Two upright rods guide a sprung wheel. This piece ties their tops to two posts and takes the spring's thrust. Datum: the spring's axis, midway between the rods.

- Rods: 20 mm across, at 55 mm either side, with M6 threads in their tops.
- Posts: 12 × 30 mm, at 84 mm either side, 30 mm across the row, also with M6 threads. All four tops are level.
- On the axis an M10 set screw pushes down on the spring. It's turned from above and locked by a nut beneath.
- The spring pushes up with 390 N at rest and 520 N with the wheel raised.
- Rubber rings, 30 mm across, strike the underside round each rod at the end of travel.
- The rods must be able to settle sideways before everything is tightened.
- 600 a year.

The spring pushes up midway between two screwed points, 110 mm apart, so this is a small beam. I cut it from 8 mm S235 plate, 186 × 30 mm. The weakest section is at the M10 hole, where 20 mm of width remains: 520 × 110/4 ÷ 213 = 67 MPa, well within mild steel's strength.

The plate's thickness also gives the set screw 8 mm of thread, so no separate nut has to carry the spring. The 30 mm width matches the posts and covers the rubber rings fully. The ends reach 9 mm beyond the posts' centres.

Four 6.6 mm holes take the M6 screws. Their play lets the rods find their own line while the wheel is run up and down, before the screws are tightened. The outline and holes are laser-cut, the middle hole is tapped, and zinc plating protects the piece.

The part in build123d (millimetres):

```python
"""Tower bridge. Ties the rods to the posts; the preload screw runs in its middle."""

from build123d import *

SLAB = 8
CLEAR = {2.5: 2.9, 3: 3.4, 4: 4.5, 5: 5.5, 6: 6.6, 8: 9}
POST = (12, 30)
POST_X = 84
BRIDGE_END = 9
ROD_X = 55
PRELOAD_SCREW = (10, 45)


def on(z, points):
    """Places on a face that looks up."""
    return [Pos(x, y, z) for x, y in points]


def holes(places, d, depth=None):
    with Locations(*places):
        Hole(d / 2, depth)


with BuildPart() as bridge:
    with BuildSketch():
        RectangleRounded(2 * (POST_X + BRIDGE_END), POST[1], 3)
    extrude(amount=SLAB)
    holes(on(0, [(side * x, 0) for side in (-1, 1) for x in (ROD_X, POST_X)]), CLEAR[6])
    Hole(PRELOAD_SCREW[0] / 2)

result = bridge.part
```
